Two angular contact bearings sit in a blind-shouldered 28 mm bore and hold a ball screw endways. Something has to keep their outer rings tight against the shoulder.

- The outer ring's face lies 3 mm below the housing face. A bearing pair may be up to 0.5 mm short, and must still be clamped.
- The housing has four M3 threads on a 36 mm circle.
- A 16.5 mm sleeve turns with the screw through the middle, and the inner ring must stay free.
- A carriage with a 46 mm wide notch passes around the part.
- Peak drive thrust is 2,040 N. If the drive runs away into its stop, an estimated 9.4 kN pushes the bearings outwards.

Each robot holds two, so 400 a year.

To clamp a pair of uncertain width, the part must touch the ring before it touches the housing. Its spigot is 3.8 mm long for a 3 mm recess, so the flange stands 0.8 mm clear, and still 0.3 mm clear with the shortest pair.

It is round, so it is turned from C45 bar, drilled and blackened. The spigot is 27.9 mm across for the 28 mm bore. The 22 mm hole clears the turning sleeve by 2.75 mm all round. The flange is 43 mm across, 1.5 mm clear of the notch on each side.

The gap makes the 3 mm flange bend. At 9.4 kN, averaged round the spigot, the moment is 9,400 × 4.05 / (π × 27.9) ≈ 434 N mm per mm, and 6 × 434 / 3² ≈ 290 MPa. Normalised C45 yields above this average, but the stress is higher near the four screws and the load is an estimate, so it needs a test.

The model, in build123d:

```python
"""Small retainer."""

import math
from collections import namedtuple
from types import SimpleNamespace as Sizes
from build123d import *

PITCH = {3: 0.5, 4: 0.7, 5: 0.8, 6: 1, 8: 1.25}
TAP_DRILL = {3: 2.5, 4: 3.3, 5: 4.2, 6: 5, 8: 6.8}
CLEARANCE = {3: 3.4, 4: 4.5, 5: 5.5, 6: 6.6, 8: 9}
DRILL_POINT = 140
LEAD_IN = 0.4
DOWEL = Sizes(d=5, length=12, hole=7, slot=2)
SCREW_16 = Sizes(d=16, nut=28, flange=48, flats=40, flange_t=10, circle=38, nut_screw=(5, 20), kg_per_m=1.4,
                 fixed=(12, 28, 8), fixed_name="7001", floating=(10, 26, 8), floating_name="6000", clip_groove=9.6, collar=13,
                 spacer=(16.5, 5), lock_nut=(22, 8), stub=10, coupling=(30, 35), engaged=15,
                 nose=21.5, window_cutter=12, retainer_t=3, retainer_bore=22, retainer_circle=36, retainer_screw=(3, 10))
RETAINER_SPIGOT, RETAINER_GAP = 3, 0.8  # with a bearing pair 0.5 short the flange still stands clear, and the spigot clamps the outer rings
SOCKET = Sizes(d=12, hole=12.3, flat=5.3, length=17, flange=16, flange_t=3, back=13, nut=3, bore=(9, 8))
Holes = namedtuple("Holes", "kind d depth up points through along", defaults=[False, None])
DOWN = (0, 0, -1)


def bolt_circle(x, z, circle, turn=0):
    angles = [math.radians(a + turn) for a in (45, 135, 225, 315)]
    return [(x, circle / 2 * math.cos(a), z + circle / 2 * math.sin(a)) for a in angles]


def pilot_drill(h):
    """Diameter and full depth of the drill that opens a hole."""
    if h.kind == "tap":
        return TAP_DRILL[h.d], h.depth + 3 * PITCH[h.d]
    if h.kind == "ream":
        return round(h.d - 0.2, 1), h.depth + 1
    return h.d, h.depth


def hole_shape(h):
    r = h.d / 2
    outline = [(0, 0), (r + LEAD_IN, 0), (r, -LEAD_IN)] if h.kind in ("ream", "bore") else [(0, 0), (r, 0)]
    outline.append((r, -h.depth))
    if h.through or h.kind in ("bore", "sink"):
        outline.append((0, -h.depth))
    else:
        d, depth = pilot_drill(h)
        if d < h.d:
            outline += [(d / 2, -h.depth), (d / 2, -depth)]
        outline.append((0, -depth - d / 2 / math.tan(math.radians(DRILL_POINT / 2))))
    with BuildPart() as shape:
        revolve(Plane.XZ * outlined(outline), Axis.Z)
    return shape.part


def slot_shape(h):
    with BuildPart() as shape:
        for width, depth, taper in ((h.d, h.depth, 0), (h.d + 2 * LEAD_IN, 2 * LEAD_IN, 45)):
            with BuildSketch(Plane.XY.reverse()):
                SlotCenterToCenter(DOWEL.slot, width)
            extrude(amount=depth, taper=taper)
    return shape.part


def keyed_section():
    """A socket's hole, with its flat toward +x."""
    with BuildSketch() as sketch:
        Circle(SOCKET.hole / 2)
        with Locations((SOCKET.flat + (SOCKET.hole - SOCKET.d) / 2, 0)):
            Rectangle(SOCKET.d, SOCKET.d, align=(Align.MIN, Align.CENTER), mode=Mode.SUBTRACT)
        fillet(sketch.vertices().group_by(Axis.X)[-1], 2.5)
    return sketch.sketch


def keyed_shape(h):
    with BuildPart() as shape:
        extrude(keyed_section(), h.depth, dir=DOWN)
    return shape.part


def cut_holes(table):
    for h in table:
        shape = {"slot": slot_shape, "keyed": keyed_shape}.get(h.kind, hole_shape)(h)
        with Locations(*[Plane(p, x_dir=h.along, z_dir=h.up).location for p in h.points]):
            add(shape, mode=Mode.SUBTRACT)


def outlined(points):
    """A face through the points; a third number rounds that corner."""
    flat = [p[:2] for p in points]
    area = sum(a[0] * b[1] - b[0] * a[1] for a, b in zip(flat, flat[1:] + flat[:1]))
    with BuildSketch() as sketch:
        Polygon(*(flat if area > 0 else flat[::-1]), align=None)
        for x, y, radius in (p for p in points if len(p) == 3):
            fillet(sketch.vertices().sort_by_distance((x, y, 0))[0], radius)
    return sketch.sketch


def retainer_outline(s):
    """Half section, as radius and height from the outer face."""
    r, spigot, top = s.nose, (s.fixed[1] - 0.1) / 2, s.retainer_t + RETAINER_GAP + RETAINER_SPIGOT
    return [(s.retainer_bore / 2, top), (spigot - LEAD_IN, top), (spigot, top - LEAD_IN), (spigot, s.retainer_t), (r, s.retainer_t), (r, 0), (s.retainer_bore / 2, 0)]


def retainer_holes(s):
    return [Holes("drill", CLEARANCE[s.retainer_screw[0]], s.retainer_t, DOWN, [(y, z, 0) for _, y, z in bolt_circle(0, 0, s.retainer_circle)], True)]


s = SCREW_16

with BuildPart() as part:
    revolve(Plane.XZ * outlined(retainer_outline(s)), Axis.Z)
    cut_holes(retainer_holes(s))

result = part.part
```
